Under the floor of a mower's sealed box sits a membrane vent that lets the box breathe. It needs protection from stones, mud and a direct hose jet, yet must still get air, and water must run off.

Datum: the vent's axis, with z = 0 on the floor's lower face and z up, in mm. The vent is 17 across and hangs down to z = −5. The floor takes 3.5 mm thread-forming screws from below at (−12, −16) and (12, 16).

Toward −x the floor ends about 24 from the vent, and a turning tyre begins at x = −50. Toward +x a battery hatch begins at x = 36. Skids nearby reach down to z = −15, and this piece shouldn't hang lower. The yearly number is 50,000.

A jet from below must not reach the membrane in a straight line, so the openings are moved aside. The cover is a shallow tray, 64.5 × 54 mm and 9 deep, and its three slots of 2.5 × 22 mm begin 11 mm beyond the vent's edge. On the tyre's side the tray reaches some 17 mm past the chassis floor and is open at the top there, which gives air a second way in. Water that gets in drains through the slots.

The tray's floor is 2.5 mm thick and stays 1.5 mm below the vent. At z = −9 it hangs well above the skids' level, so they touch the ground first.

The screw heads sit in pockets 6 mm deep, where the ground can't scrape them. Glass-filled polypropylene stands stones and wet grass, and the shape opens straight up and down, so a two-plate injection mould makes it. The screw bosses set the tray's size: at 63.5 × 50 mm each would stand only 0.7 mm from a long wall at the rim, and about 0.3 mm near the floor, and core steel that thin soon breaks. At 64.5 × 54 mm the steel between boss and wall is at least 2.7 mm thick at the rim and about 2.3 mm near the floor, for a depth of 6.5 mm. A web from boss to wall would also fill the gap, but it makes a lump some 5 mm thick, which cools slowly and sinks. The wider tray reaches y = 27, and the chassis floor above it ends at about y = 29, so its rim still has a seat there.

The model, in CadQuery:

```python
"""Vent cover. The brief's datum, on the vent's axis at the floor's lower face, is at (-122, 66, 71) here; the axes point the same way."""

import math
import cadquery as cq

SKIRT_Z = 68
FLOOR_Z = 71
VENT_SCREWS = [(-134, 50), (-110, 82)]
DOWN = (0, 0, -1)

# the open rim, seen from above, with the walls drawn downward
rim = cq.Plane(origin=(-131.25, 66, FLOOR_Z), xDir=(1, 0, 0), normal=DOWN)

# the walls stand far enough from the screws' bosses for sound core steel between them
body = (
    cq.Workplane(rim)
    .placeSketch(cq.Sketch().rect(64.5, 54).vertices().fillet(7))
    .extrude(FLOOR_Z - 62, taper=3)
)
cavity = (
    cq.Workplane(rim)
    .placeSketch(cq.Sketch().rect(59.5, 49).vertices().fillet(4.5))
    .extrude(FLOOR_Z - 64.5, taper=3)
    .faces("<Z")
    .edges()
    .fillet(1.25)
)

# screw bosses, 11.6 across at the top
bosses = (
    cq.Workplane("XY", origin=(0, 0, FLOOR_Z - 8))
    .pushPoints(VENT_SCREWS)
    .circle(11.6 / 2 + 8 * math.tan(math.radians(1)))
    .extrude(8, taper=1)
)
head_pockets = (
    cq.Workplane("XY", origin=(0, 0, 61))
    .pushPoints(VENT_SCREWS)
    .circle(7.8 / 2)
    .extrude(SKIRT_Z - 61, taper=1)
)
screw_holes = (
    cq.Workplane("XY", origin=(0, 0, 61))
    .pushPoints(VENT_SCREWS)
    .circle(3.9 / 2)
    .extrude(FLOOR_Z + 1 - 61)
)

# vent slots
slots = (
    cq.Workplane("XY", origin=(-148.75, 71, 61))
    .rarray(6, 1, 3, 1)
    .box(2.5, 22, 5, centered=(True, True, False))
    .edges("|Z")
    .fillet(1)
)

result = (
    body.cut(cavity)
    .union(bosses)
    .cut(head_pockets)
    .cut(screw_holes)
    .cut(slots)
)
```
